- Fixed handle of a surgical suture passer; it carries every other piece. 1,500 a year.
- Datum: shaft axis at the handle's front; x forward, y up, mm.
- Shaft: 4.5 mm tube on the axis, ending 18 mm inside, permanently joined; its depth is adjusted at assembly by up to 1 mm.
- A 3.5 mm push rod and 1.6 mm needle enter from behind on that axis.
- Trigger: 5 mm thick, on a fixed 2 mm pin at (-23, -4.5).
- Plunger: 4.2 mm, pushing forward and 9° down; its spring starts at (-44, -5.6).
- Palm lever: fork with a 3.2 mm gap, turning on a 3 mm pin at (-86, -84.5).
- Stop link: 3 mm thick, sliding on a 2 mm pin at (-55.3, -26.4).
- Return spring: 5.5 mm, ending at (-72.2, -56.6); its line tips from 15° to 28° below horizontal.
- Loads: 475 N pull on the shaft, 515 N on the trigger pin.
- Washed, and steamed at 134 °C.

Most of these neighbours lie in one plane, so the body is a flat plate with slots and bores in its middle plane. At 1,500 a year a laser-cut blank, milled on both sides, beats a forging die. 304 stainless takes the braze and the welds on the pin ends.

The plate is 8 mm thick. That leaves 0.75 mm beside the 6.5 mm spring pocket, which leans 18° to follow the spring. Beside the 5.2 mm trigger slot stand cheeks of 1.4 mm; the pin bears on them with 515 / (2 × 1.4 × 2) = 92 MPa.

The shaft's bore is 4.55 mm wide, for a braze gap, and 19 mm deep, which leaves 1 mm for setting. The trigger's slot cuts into this joint, but the braze still sees only about 2 MPa.

A 3.8 mm bore behind it admits push rod, needle and flushing nozzle. A 1.5 mm drain opens the plunger's bore. The foot is thinned to a 3.1 mm tongue for the fork. Disc cutters make the slots, hence their round floors. Three further cross holes take pins that carry no load.

The model, in FreeCAD:

```python
"""Body."""

from math import atan2, cos, degrees, radians, sin, tan
import FreeCAD as App
import Part
from FreeCAD import Vector

HANDLE_T = 8
EDGE_R = 1
SLOT_W = 3.2
SMALL_SAW_D, LARGE_SAW_D = 25, 32  # slots have round floors; each is given by the path of the floor's centre
PIN_D = 2
HINGE_D, TRIGGER_PIN_D, HINGE_PRESS = 3, 2, 0.02  # hardened dowels; they are pressed into the lever's fork and the body's cheeks
PLAY = 0.05
DRILL_POINT = 118
BODY = [(0, 3.2, 1.2), (-26.5, 7.5, 40), (-42.5, 2.5, 1.2), (-42.5, -1, 4), (-78.5, -40, 175), (-92.3, -90.3, 3),
        (-80.5, -89.3, 4), (-63, -45.5, 150), (-34, -8.5, 14), (-4, -6.5, 3), (0, -3.2, 1.2)]
HINGE = Vector(-86, -84.5, 0)
TRIGGER_PIVOT = Vector(-23, -4.5, 0)
TIE_PINS = [(-43, -10.5), (-55, -20), (-52, -22)]  # cross pins, dressed flush; they carry no load
TONGUE_T = 3.1
SHOULDER_AT = (-88.5, -94)
TRIGGER_SLOT_W = 5.2
TRIGGER_SLOT = [(-22.5, -10.8), (-23.1, -10.2)]
GRIP_FRONT_SLOT = [(-31, -22.5), (-47.5, -32)]
GRIP_REAR_SLOT = (-62, -17.5)
SHAFT_BORE_D, SHAFT_BORE_DEPTH = 4.55, 19  # leaves a gap for the braze
ENTRY_D, ENTRY_FROM = 3.8, -45  # in line with the shaft: the way in for actuator, needle and flushing nozzle
LINK_PIVOT = Vector(-9.5, 65.5, 0)
LINK_KNEE = 20
LINK_CRANK = -20
LINK_SLOT_TO = 21.5
SPRING_FROM, SPRING_ANGLE, SPRING_SPAN = Vector(-107, -47.3, 0), -15, 36  # between the pockets' floors
POCKET_DEPTH = 11
GRIP_POCKET_D, GRIP_POCKET_ANGLE = 6.5, -18  # leans the way the spring turns in the stroke
PLUNGER_ANGLE = -9
PLUNGER_FLOOR, PLUNGER_BORE_D, PLUNGER_BORE_DEPTH = Vector(-44, -5.6, 0), 4.35, 11.5
DRAIN_D = 1.5
DRAIN_L = 5


def polar(length, angle):
    return Vector(length * cos(radians(angle)), length * sin(radians(angle)), 0)


def bearing(vector):
    return degrees(atan2(vector.y, vector.x))


def point_depth(d):
    """The height of a drill's point."""
    return d / 2 / tan(radians(DRILL_POINT / 2))


def along(at, angle):
    """A place whose z axis lies in the middle plane, at that angle."""
    return App.Placement(at, App.Rotation(Vector(0, 0, 1), polar(1, angle)))


LINK_AT = HINGE + LINK_PIVOT
KNEE = Vector(LINK_KNEE, 0, 0)
FOLLOWER = LINK_AT + KNEE + polar(LINK_SLOT_TO, LINK_CRANK)
SPRING_TO = SPRING_FROM + polar(SPRING_SPAN, SPRING_ANGLE)
PLUNGER_WAY = polar(1, PLUNGER_ANGLE)


def outline(corners, z):
    """The closed wire of straight sides and rounded corners."""
    points = [Vector(x, y, z) for x, y, _ in corners]
    arcs = []
    for i, (_, _, r) in enumerate(corners):
        p = points[i]
        back = (points[i - 1] - p).normalize()
        ahead = (points[(i + 1) % len(points)] - p).normalize()
        half = back.getAngle(ahead) / 2
        inward = (back + ahead).normalize()
        arcs.append((p + back * (r / tan(half)), p + inward * (r / sin(half) - r), p + ahead * (r / tan(half))))
    edges = []
    last = arcs[-1][2]
    for start, middle, end in arcs:
        edges.append(Part.LineSegment(last, start).toShape())
        edges.append(Part.Arc(start, middle, end).toShape())
        last = end
    return Part.Wire(edges)


def swept(path, width, thickness):
    """The slot that a saw leaves between two points, about the middle plane."""
    a, b = (Vector(x, y, -thickness / 2) for x, y in path)
    angle = bearing(b - a)
    ahead = polar(width / 2, angle)
    side = polar(width / 2, angle + 90)
    wire = Part.Wire([
        Part.Arc(a + side, a - ahead, a - side).toShape(),
        Part.LineSegment(a - side, b - side).toShape(),
        Part.Arc(b - side, b + ahead, b + side).toShape(),
        Part.LineSegment(b + side, a + side).toShape(),
    ])
    return Part.Face(wire).extrude(Vector(0, 0, thickness))


def drilled(d, depth):
    """A blind hole with the drill's point: its floor on z = 0, its mouth toward +z."""
    tip = point_depth(d)
    point = Part.makeCone(0, d / 2, tip, Vector(0, 0, -tip))
    return Part.makeCylinder(d / 2, depth).fuse(point)


def pin_holes(points, d):
    """Tools for holes right through the handle."""
    return [Part.makeCylinder(d / 2, 2 * HANDLE_T, Vector(x, y, -HANDLE_T)) for x, y in points]


body = Part.Face(outline(BODY, -HANDLE_T / 2)).extrude(Vector(0, 0, HANDLE_T))
rims = [edge for edge in body.Edges if edge.BoundBox.ZLength < HANDLE_T / 2]
body = body.makeFillet(EDGE_R, rims)

# Tongue for the lever's fork
for z in (TONGUE_T / 2, -HANDLE_T / 2 - TONGUE_T / 2):
    body = body.cut(Part.makeCylinder(LARGE_SAW_D / 2, HANDLE_T / 2, Vector(*SHOULDER_AT, z)))

# Slots for trigger and link
body = body.cut(swept(TRIGGER_SLOT, SMALL_SAW_D, TRIGGER_SLOT_W))
body = body.cut(swept(GRIP_FRONT_SLOT, SMALL_SAW_D, SLOT_W))
body = body.cut(Part.makeCylinder(SMALL_SAW_D / 2, SLOT_W, Vector(*GRIP_REAR_SLOT, -SLOT_W / 2)))

for pin in (
    pin_holes([(FOLLOWER.x, FOLLOWER.y), *TIE_PINS], PIN_D)
    + pin_holes([(TRIGGER_PIVOT.x, TRIGGER_PIVOT.y)], TRIGGER_PIN_D - HINGE_PRESS)
    + pin_holes([(HINGE.x, HINGE.y)], HINGE_D + PLAY)
):
    body = body.cut(pin)

# Bores for shaft, plunger and return spring, the plunger's drain and the needle's entry
for d, depth, floor, angle in (
    (SHAFT_BORE_D, SHAFT_BORE_DEPTH, Vector(-SHAFT_BORE_DEPTH, 0, 0), 0),
    (PLUNGER_BORE_D, PLUNGER_BORE_DEPTH, PLUNGER_FLOOR, PLUNGER_ANGLE),
    (GRIP_POCKET_D, POCKET_DEPTH, SPRING_TO, GRIP_POCKET_ANGLE + 180),
    (DRAIN_D, DRAIN_L, PLUNGER_FLOOR - PLUNGER_WAY * DRAIN_L, PLUNGER_ANGLE),
    (ENTRY_D, -ENTRY_FROM, Vector(ENTRY_FROM, 0, 0), 0),
):
    bore = drilled(d, depth)
    bore.Placement = along(floor, angle)
    body = body.cut(bore)

result = body.removeSplitter()
Part.show(result)
```
